A robot's laser scanner looks out all round through a gap of 30 mm between two horizontal steel plates, and four of these parts keep that gap open while carrying the upper half of the machine. Each stands over a frame post, at (±120, ±165) mm from the centre, round an M6 screw that clamps both plates to the post at about 10 N m. The scanner sits at (0, 120) in the same gap, so whatever stands there hides part of its view. A quarter of the weight above and a push at the mast's top together put about 210 N on one of them; the yearly need is 1200, for damp indoor air.

The screw loads this piece far more than the robot does: 10 N m on M6 gives about 8.3 kN. On an end face of 15 mm with a 6.6 mm hole that is 58 MPa, easy for steel, while a plastic sleeve would creep and let the joint go slack.

I turn it from 16 mm free-cutting bar, 30 mm long, drilled through 6.6 mm and chamfered 0.5 mm at the ends. A plain hole does, since the long screw finds its thread in the post.

The diameter is a bargain with the scanner. At 128 mm from it, 16 mm hides 7 degrees for each front spacer; the rear ones, 309 mm away, hide 3. The outside is powder coated black to throw back little light. The ends stay bare, so that the clamped joint doesn't settle in paint.

CAD program (CadQuery, mm):

```python
"""Deck spacer."""

import cadquery as cq

PLATE = 3  # frame plates
CLEAR = {3: 3.4, 3.5: 3.9, 4: 4.5, 6: 6.6}
TOP_Z = 228  # underside of the lower of the two plates
TOP_TOP = TOP_Z + PLATE
DECK_Z = 261
SPACER_D = 16
SPACER_L = DECK_Z - TOP_TOP

spacer = (
    cq.Workplane("XY")
    .circle(SPACER_D / 2)
    .extrude(SPACER_L)
    .edges("%CIRCLE")
    .chamfer(0.5)
    .faces(">Z")
    .workplane()
    .hole(CLEAR[6])
)

result = spacer
```
